When a painted bumper with a 3 mm plastic skin is clamped at its wing, something must back the skin from inside. The backing stands on a level aluminium plate, 15 mm thick and 125 mm wide across the machine; the middle of its top is the datum. The skin's inner face is an arc of 457 mm radius centred 355 mm inboard and 11 mm up; below a height of 106 mm it runs on as an arc of 1,997 mm radius centred 1,862 mm inboard and 309 mm down. An 80 mm wide pad presses with 490 N, inward and 20 degrees downward, 32 mm outboard and 254 mm up. Four are needed a year.

The skin must be backed without scratches or dents, so the part is acetal and follows the inner face exactly. I mill it from 50 mm plate: the whole curve lies in one outline and is cut in one setting. It is 300 mm high, which carries the curve past the clamped spot at 254 mm. The foot begins 55 mm inboard and runs out to the skin.

The clamp tries to tip it inboard. About the foot's inner edge that is 460 N x 254 mm less 168 N x 87 mm, or 102 N m. Three M8 screws from below, at -40, 0 and 40 mm, hold it; the outer one sees about 800 N. Threads in acetal are weak, so they are 24 mm deep.

The model, in build123d:

```python
"""Clamp anvil. It backs the bumper where the clamp presses.

From the middle of the plate's top, x runs outboard and y runs up; z runs through the thickness, from one face.
So FRONT points down here, out of the foot, and UP points along the thickness."""

import math
from build123d import *

FRONT = (0, -1, 0)
UP = (0, 0, 1)
PITCH = {4: 0.7, 5: 0.8, 6: 1, 8: 1.25, 10: 1.5, 12: 1.75, 16: 2, 20: 2.5}
BASE_TOP = 200
GUIDES = {20: (20, 17.5, 9.5, 8.5, 5, 30, 44, 77.5, 36, 32), 25: (23, 22, 11, 9, 6, 40, 48, 84, 35, 35)}
CROWN_Z, ARCH, SKIN = 940, [(1500, 21), (460, 78), (2000, 82)], 3
RAIL_PAD = (50, 10)
CARRIAGE_Z = BASE_TOP + RAIL_PAD[1] + GUIDES[25][5]
CARRIAGE_T = 20
DECK = CARRIAGE_Z + CARRIAGE_T
PLATE_T = 15
JACK = (125, 60, 115)
WING_X = 728
SUPPORT_T = 50
WING_SUPPORT_Z = DECK + JACK[2] + PLATE_T
ANVIL_SCREWS = (-40, 0, 40)
UNDER = (Align.CENTER, Align.CENTER, Align.MAX)


def sin(angle):
    return math.sin(math.radians(angle))


def cos(angle):
    return math.cos(math.radians(angle))


def mid(pair):
    return (pair[0] + pair[1]) / 2


def span(pair):
    return pair[1] - pair[0]


def grid(xs, ys):
    return [(x, y) for x in xs for y in ys]


def level(points, z, x0=0, y0=0):
    return [(x0 + x, y0 + y, z) for x, y in points]


def arch_arcs():
    """Centre, radius, first and last angle of each arc of the bumper's right half."""
    x, z, start, arcs = 0, CROWN_Z, 0, []
    for radius, end in ARCH:
        centre = (x - radius * sin(start), z - radius * cos(start))
        arcs.append((centre, radius, start, end))
        x, z, start = centre[0] + radius * sin(end), centre[1] + radius * cos(end), end
    return arcs


def arch_point(angle, depth=0):
    (x, z), radius, _, _ = next(arc for arc in arch_arcs() if angle <= arc[3])
    return x + (radius - depth) * sin(angle), z + (radius - depth) * cos(angle)


def slab(xs, ys, zs, radius=0, mode=Mode.ADD):
    """A box between three pairs of limits, its upright edges rounded."""
    with BuildSketch(Plane.XY.offset(zs[0])) as outline, Locations((mid(xs), mid(ys))):
        RectangleRounded(span(xs), span(ys), radius) if radius else Rectangle(span(xs), span(ys))
    extrude(outline.sketch, amount=span(zs), mode=mode)


def drill(spots, out, d, depth):
    """Holes into a face that looks toward out."""
    with Locations(*[Plane(spot, z_dir=out) for spot in spots]):
        Cylinder(d / 2, depth, align=UNDER, mode=Mode.SUBTRACT)


def tap(spots, out, d, depth, pitch=None):
    """Blind threads; the core drill runs on for three pitches."""
    pitch = pitch or PITCH[d]
    drill(spots, out, d, depth)
    drill(spots, out, round(d - pitch + 0.01, 1), depth + 3 * pitch)


def arch_line(depth, x0, z0):
    """The arch from its right end to its left, so deep under the skin, about the point x0, z0."""
    def at(angle):
        x, z = arch_point(abs(angle), depth)
        return math.copysign(x, angle) - x0, z - z0

    ends = [end for _, end in reversed(ARCH)] + [-end for _, end in ARCH]
    for pair in zip(ends, ends[1:]):
        ThreePointArc(at(pair[0]), at(mid(pair)), at(pair[1]))
    return at(ends[-1]), at(ends[0])


def under_skin(x0, z0, thick):
    """Trims a support, whose origin is at x0, z0 of the machine, to the inside of the bumper."""
    with BuildSketch() as inside:
        with BuildLine():
            Line(*arch_line(SKIN, x0, z0))
        make_face()
    extrude(inside.sketch, amount=thick, dir=UP, mode=Mode.INTERSECT)


with BuildPart() as p:
    slab((-55, 130), (0, 300), (0, SUPPORT_T))
    under_skin(WING_X, WING_SUPPORT_Z, SUPPORT_T)
    tap(level(grid(ANVIL_SCREWS, [0]), SUPPORT_T / 2), FRONT, 8, 24)

result = p.part
```
